- Shaft of a 500 W servo motor that drives a toothed belt.
- Datum: the front face of the motor's flange; plus is toward the pulley.
- Front bearing, 12 mm bore: -2 to -10 mm. Rear bearing, 12 mm bore: -62 to -68 mm.
- Rotor: 15 mm bore, bonded, -17.5 to -53.5 mm, slid on from the rear.
- Pulley: 12 mm D bore, 11 mm across the flat. It rests on the front bearing at -2 mm; its M5 end screw's washer seats at +14 mm.
- Brake disc: the same D bore, just behind -70 mm.
- Encoder magnet's holder: rests on the rear end at -83.2 mm, with a 3 mm stem 4 mm long.
- Belt pull 250 N at +10 mm; peak torque 2.1 N m; 7,500 rpm at most.
- 6,000 a year, two per robot.

Everything slides on from one end or the other, so the diameters step up toward a collar: 12 mm at both ends, 15 under the rotor and 17 at the collar that the rotor stops on.

The belt bends the shaft most at the front bearing, 16 mm from the pull: 32 × 250 × 16 / (π × 12³) = 24 MPa. That is light for 42CrMo4, so the 12 mm bearings decide the size, not strength. I turn the shaft and grind its journals to 12.006 mm, a light press in the bearings. The rotor's land is 14.96 mm, which leaves 0.04 mm for adhesive.

Flats 1 mm deep drive the pulley and the brake disc. The front end stops at 13.5 mm, 0.5 mm short of the washer, so the M5 screw clamps the pulley and not the shaft. A 3 mm hole, 5 mm deep, centres the magnet's holder.

CAD program (build123d, mm):

```python
"""Arm motor shaft."""

import math
from typing import NamedTuple
from build123d import *

class Holes(NamedTuple):
    """Like holes that start at points on a face; out is the face's normal."""
    points: list
    out: Vector
    d: float
    depth: float
    kind: str = "plain"  # plain, blind, reamed, tapped (blind) or threaded (through)


class Ring(NamedTuple):
    """A ball bearing or lip seal."""
    name: str
    bore: float
    d: float
    width: float

    @property
    def split(self):
        return self.bore + 0.32 * (self.d - self.bore)


class Pulley(NamedTuple):
    """It has a D bore and one flange. A sunk end screw clamps its boss on the bearing; with no screw it is pressed on."""
    name: str
    teeth: int
    pitch: int
    bore: float
    width: float
    cheek: float
    boss: float
    boss_d: float
    screw: int = 0
    outer_flange: bool = False

    @property
    def pitch_r(self):
        return self.teeth * self.pitch / math.tau

    @property
    def r(self):
        return self.pitch_r - PITCH_LINE[self.pitch]

    @property
    def washer_z(self):
        return self.width - 0.8 * self.screw

    @property
    def shaft_end(self):
        return self.washer_z - 0.5 * bool(self.screw)


class Motor(NamedTuple):
    """A servo motor. Its flange's front is z = 0, and its body lies below. Those of one size share flange, shield, brake and cap."""
    name: str
    size: str
    rating: str
    holds: float
    d: float
    pcd: float
    square: float
    flange: float
    slots: float
    screw: int
    housing: float
    shield: float
    stator_d: float
    stack: float
    winding: float
    rotor_d: float
    rotor_bore: float
    front: Ring
    rear: Ring
    brake_d: float
    brake: float
    brake_pcd: float
    brake_screw: int
    standout: float
    pulley: Pulley
    grams: tuple
    longer: float = 0

    @property
    def bore(self):
        """Shrunk onto the stator, which it earths and cools; it is still tight at 100 degrees C."""
        return self.stator_d - round(0.0014 * self.stator_d, 2)

    @property
    def shield_z(self):
        return -self.flange - self.housing

    @property
    def brake_z(self):
        return self.shield_z - self.shield

    @property
    def board_z(self):
        return self.brake_z - self.brake - BOARD_POST

    @property
    def stack_z(self):
        return -self.flange - SPIGOT - self.winding - 0.5

    @property
    def ledge(self):
        """The bore of the shoulder that the stator stops on."""
        return self.stator_d - 2


def holes(frame, z, spots, d, depth, kind="plain", side=1):
    return Holes([frame.from_local_coords((u, v, z)) for u, v in spots], frame.z_dir * side, d, depth, kind)


LEAD_IN = 0.4
BOND = 0.04
FIT_K5 = 0.006
SPIGOT = 2
SHOULDER = 2
FLAT = 1
DRILL_POINT = 140
THREAD = {2: 0.4, 2.5: 0.45, 3: 0.5, 4: 0.7, 5: 0.8, 6: 1, 8: 1.25, 10: 1.5, 12: 1.75, 16: 1.5}
B6001, B6901 = Ring("6001", 12, 28, 8), Ring("6901", 12, 24, 6)
PITCH_LINE = {3: 0.38, 5: 0.57}  # HTD 3M and 5M
J2_PULLEY = Pulley("J2 pulley", teeth=25, pitch=5, bore=12, width=16, cheek=1.5, boss=3, boss_d=17, screw=5)
J3_PULLEY = J2_PULLEY._replace(name="J3 pulley", teeth=22)
ARM_PULLEY = J3_PULLEY._replace(name="Arm motor pulley", boss=4, outer_flange=True)
ARM_MOTOR = Motor("Arm motor", "Arm motor", "200 V 500 W 1.6 N m 4 A, 7500 rpm at most", holds=2, d=68, pcd=62, square=68, flange=10, slots=28, screw=4, housing=54, shield=6,
                  stator_d=56, stack=36, winding=5, rotor_d=36, rotor_bore=15, front=B6001, rear=B6901,
                  brake_d=46, brake=16, brake_pcd=39, brake_screw=3, standout=ARM_PULLEY.boss - SHOULDER, pulley=ARM_PULLEY, grams=(430, 230, 170))
BOARD_POST = 4
MAGNET = 2.5
MAGNET_GAP = 2.8
MAGNET_FLOOR = 1.5
MAGNET_STEM_D = 3
MAGNET_STEM = 4


def polygon(points):
    return Face(Wire.make_polygon(points))


def prism(face, frame, z0, z1, taper=0.0, edge=0.0):
    """A face pushed from z0 to z1 of a frame, narrowing by taper, with its far edge rounded."""
    way = frame.z_dir * math.copysign(1, z1 - z0)
    start = frame.offset(z0) * face
    if start.normal_at().dot(way) < 0:
        start = -start
    with BuildPart() as body:
        extrude(start, abs(z1 - z0), dir=way)
        if taper:
            sides = [f for f in body.faces() if abs(f.normal_at().dot(way)) < 0.5]
            draft(sides, Plane(frame.offset(z0).origin, z_dir=way), taper)
        if edge:
            fillet(body.faces().sort_by(Axis((0, 0, 0), way))[-1].edges(), edge)
    return body.part


def turned(steps, frame=Plane.XY):
    """A half section of (diameter, z) points, revolved about the frame's z."""
    section = polygon([frame.from_local_coords((d / 2, 0, z)) for d, z in steps])
    with BuildPart() as body:
        revolve(section, Axis(frame.origin, frame.z_dir))
    return body.part


def pilot_depth(pattern):
    """How deep the drill's full diameter goes."""
    return pattern.depth + (3 * THREAD[pattern.d] if pattern.kind == "tapped" else 0)


def drill_point(d):
    return d / 2 / math.tan(math.radians(DRILL_POINT / 2))


def drill(*patterns):
    """Cuts hole patterns from the part being built."""
    for pattern in patterns:
        steps = [(0, 0), (pattern.d, 0), (pattern.d, -pattern.depth), (0, -pattern.depth)]
        if pattern.kind == "tapped":
            core, floor = pattern.d - THREAD[pattern.d], -pilot_depth(pattern)
            steps[-1:] = [(core, -pattern.depth), (core, floor), (0, floor - drill_point(core))]
        elif pattern.kind == "blind":
            steps[-1] = (0, -pattern.depth - drill_point(pattern.d))
        add([turned(steps, Plane(point, z_dir=pattern.out)) for point in pattern.points], mode=Mode.SUBTRACT)


def broken(steps, *corners, size=LEAD_IN):
    """The same half section with the corners of those numbers chamfered."""
    section = []
    for k, (d, z) in enumerate(steps):
        for d1, z1 in (steps[k - 1], steps[(k + 1) % len(steps)]) if k in corners else ():
            way = Vector((d1 - d) / 2, z1 - z).normalized() * size
            section.append((d + 2 * way.X, z + way.Y))
        section += [(d, z)] * (k not in corners)
    return section


def flat(d, z0, z1):
    """What a shaft's flat takes off."""
    return prism(polygon([(d / 2 - FLAT, -d), (d, -d), (d, d), (d / 2 - FLAT, d)]), Plane.XY, z0, z1)


def lathe_piece(section, *patterns, flats=()):
    with BuildPart() as part:
        revolve(polygon([(d / 2, 0, z) for d, z in section]), Axis.Z)
        for d, z0, z1 in flats:
            add(flat(d, z0, z1), mode=Mode.SUBTRACT)
        drill(*patterns)
    return part.part


def magnet_z(motor):
    return motor.board_z + MAGNET_GAP


def shaft_tail(motor):
    return magnet_z(motor) + MAGNET + MAGNET_FLOOR


def motor_shaft_section(motor):
    """The rotor stops on the collar."""
    tip, tail, d = motor.standout + motor.pulley.shaft_end, shaft_tail(motor), motor.front.bore + FIT_K5
    front, rear, land, collar = -SHOULDER - motor.front.width, motor.shield_z + SPIGOT, motor.rotor_bore - BOND, motor.rotor_bore + 2
    return broken([(0, tail), (d, tail), (d, rear), (land, rear), (land, motor.stack_z), (collar, motor.stack_z), (collar, front - 2),
                   (motor.rotor_bore, front - 2), (motor.rotor_bore, front), (d, front), (d, tip), (0, tip)], 1, 3, 10)


def pulley_flat(pulley, z):
    return pulley.bore, z - pulley.boss + 1, z + pulley.shaft_end


def end_tap(pulley, z):
    return holes(Plane.XY, z + pulley.shaft_end, [(0, 0)], pulley.screw, 2.5 * pulley.screw, "tapped")


def motor_flats(motor):
    return pulley_flat(motor.pulley, motor.standout), (motor.front.bore, motor.brake_z - 0.5, shaft_tail(motor))


def motor_shaft_holes(motor):
    return end_tap(motor.pulley, motor.standout), holes(Plane.XY, shaft_tail(motor), [(0, 0)], MAGNET_STEM_D, MAGNET_STEM + 1, "blind", -1)


motor = ARM_MOTOR

result = lathe_piece(motor_shaft_section(motor), *motor_shaft_holes(motor), flats=motor_flats(motor))
```
